Close the hub of a pool cleaner's front wheel, and hold down the loose guide ring on which you sit. With the ring's outer face as zero, the ring is flat from 25.5 to 32 mm radius, and the wheel's 3 mm web lies from 14.3 to 17.3 below, with four windows at 90° that are 10 mm wide and end at 21.7 mm radius; a screw head on the axis rises to 11.9 below. The track pushes the ring outward with about 5 N, the outside meets pool walls at 0.18 m/s and may stand out 8 mm at most, and service must be able to take off any of the year's 60,000 caps unbroken, after seasons of sun and chlorine.

The cap is a domed shell in ASA, 57 mm across, 5.5 high and 2.2 thick. Its rim lands fully on the ring. The middle is dished, and four scallops are cut into the edge, each with a small slot.

Four hooks, 6 mm wide, reach through the wheel's windows and catch behind the web at 17.35 mm. That length keeps them soft. Passing the edge bends a hook 0.8 mm, a strain of 1.5 × 2 × 0.8 / 17.35² = 0.8%, which ASA stands repeatedly. The barbs hold on a 30° ramp, so a pull takes the cap off unbroken. A coin won't do it: the rim lies flat on the ring, and a slot 6 mm long lets a 20 mm coin in by only 10 − √(10² − 3²) = 0.5 mm, where the floor is 1.6 mm thick. Service needs a pick of 1.5 mm wire with a foot 5 mm long, which drops through the 1.8 mm wide slot, slides under its end and pulls. At a friction of 0.2 all four together let go at nearly 40 N, well above the ring's 5 N.

The hooks need four slides in the mould.

The model, in CadQuery:

```python
"""Front cap."""

import math
import cadquery as cq

wheel_width = 38.8
wheel_web = (24, 27)
ring_thick = 2.5
front_cap_r = 28.5
front_crown = (front_cap_r, 5.5, 20.8)
front_hook_r = 21.5
cap_slot = (21.9, 23.7, 3)  # in the front cap's scallops: from, to, half width
cap_catch = wheel_width + ring_thick - wheel_web[0] + 0.05


def tan(degrees):
    return math.tan(math.radians(degrees))


def around(solid, count):
    return [solid.rotate((0, 0, 0), (0, 0, 1), 360 * k / count) for k in range(count)]


def hook(width, thick, catch, barb=1.0, angle=0.55):
    """A snap hook that stands on z = 0 with its barb toward +x.

    Slides form its barbs.

    The barb holds on a ramp, so that a pull takes the piece off unbroken.
    """
    lean, tip = catch * tan(0.55), catch - 0.1 + barb * tan(30)
    side = [
        (-thick - 2 * lean, -0.5),
        (-lean, -0.5),
        (0, catch - 0.1),
        (barb, tip),
        (barb, tip + 0.4),
        (-0.5, catch + 3.9),
        (0.1 - thick, catch + 3.9),
    ]
    # What lies between the hook's two sides, which lean by that angle.
    foot, top = (width / 2 + (catch - z) * tan(angle) for z in (-1, catch + 5))
    sides = (
        cq.Workplane("YZ")
        .polyline([(-foot, -1), (foot, -1), (top, catch + 5), (-top, catch + 5)])
        .close()
        .extrude(15, both=True)
    )
    return cq.Workplane("XZ").polyline(side).close().extrude(width, both=True).intersect(sides)


def ball_arc(p, q):
    """The arc from p to q, in (r, z), whose centre lies on the axis."""
    centre = (p[0] ** 2 + p[1] ** 2 - q[0] ** 2 - q[1] ** 2) / 2 / (p[1] - q[1])
    r = (p[0] + q[0]) / 2
    return (r, centre + math.copysign(math.sqrt(math.dist(p, (0, centre)) ** 2 - r * r), p[1] - centre)), q


def cap_crown(r, rise, reach, inset):
    """A hub cap's dome with its dished middle and four scallops."""
    low = -1 if inset else 0
    rim, ridge = (r - inset - 0.05, 2.4 - 0.85 * inset), (0.55 * r, rise - inset)
    crown = (
        cq.Workplane("XZ")
        .moveTo(0, low)
        .lineTo(r - inset, low)
        .lineTo(*rim)
        .threePointArc(*ball_arc(rim, ridge))
        .threePointArc(*ball_arc(ridge, (0, rise - 1.5 - inset)))
        .close()
        .revolve(360, (0, 0, 0), (0, 1, 0))
    )
    z0, z1 = 1.6 - inset, rise + 1
    foot = 0.95 * r + inset
    scallop = cq.Workplane(
        obj=cq.Solid.makeCone(foot, foot + (z1 - z0) * tan(40), z1 - z0, cq.Vector(reach + 0.95 * r, 0, z0))
    )
    for tool in around(scallop, 4):
        crown = crown.cut(tool)
    return crown


def front_cap_slot():
    """A slot that widens upward by 1 degree from its size at z = 0."""
    r0, r1, half = cap_slot
    height = 5
    g = height * tan(1)
    plan = cq.Sketch().rect(r1 - r0 + 2 * g, 2 * (half + g)).vertices().fillet(0.4 + g)
    top = cq.Plane(origin=((r0 + r1) / 2, 0, height), xDir=(1, 0, 0), normal=(0, 0, -1))
    return cq.Workplane(top).placeSketch(plan).extrude(height, taper=1)


cap = cap_crown(*front_crown, 0).cut(cap_crown(*front_crown, 2.2))

for slot in around(front_cap_slot(), 4):
    cap = cap.cut(slot)

cap_hook = (
    hook(6, 1.8, cap_catch, 1, 0.55)
    .rotate((0, 0, 0), (1, 0, 0), 180)
    .translate((front_hook_r, 0, 0))
)
for snap in around(cap_hook, 4):
    cap = cap.union(snap)

result = cap
```
